Three of these hold the two plates of a small quadcopter 15 mm apart, so the yearly need is 36,000. An M2 x 6 screw comes through each 2 mm plate into either end. Two of the posts also carry a plastic camera support, pressed on as a sleeve with a wall of about 1 mm, and a propeller tip passes 4.1 mm from their axis; at least 1 mm of air must remain there. The plates carry battery cells that press with 2 N in a hard turn, and the craft crashes often, so the screws will be taken out and put back many times.

The tip leaves 4.1 - 1 - 1 = 2.1 mm for the post's radius. I take 3.5 mm diameter, a little under that limit.

Aluminium 6061-T6 holds an M2 thread through repeated repairs better than plastic and weighs little. Drawn bar is sawn, faced to 15 mm, then drilled and tapped from each end, and anodised.

The screws reach 6 - 2 = 4 mm into each end, and the threads are 5.5 mm deep, so no screw bottoms before it clamps. A 1.6 mm core hole runs right through.

Outside the thread 0.75 mm of wall remains. Its section is 6.5 mm², so the cells' 2 N stresses it by only 2 / 6.5 = 0.3 MPa. The edges have 0.15 mm chamfers, which help the sleeve over the end.

CAD program (CadQuery, mm):

```python
"""Post."""

import cadquery as cq

M2 = 2.0
M2_CORE = 1.6
POST_D = 3.5
POST_H = 15.0
POST_THREAD = 5.5
POST_CHAMFER = 0.15

result = (
    cq.Workplane("XY")
    .circle(POST_D / 2)
    .extrude(POST_H)
    .edges("%CIRCLE")
    .chamfer(POST_CHAMFER)
    .faces(">Z")
    .workplane()
    .hole(M2_CORE)
    .faces(">Z")
    .workplane()
    .hole(M2, POST_THREAD)
    .faces("<Z")
    .workplane()
    .hole(M2, POST_THREAD)
)
```
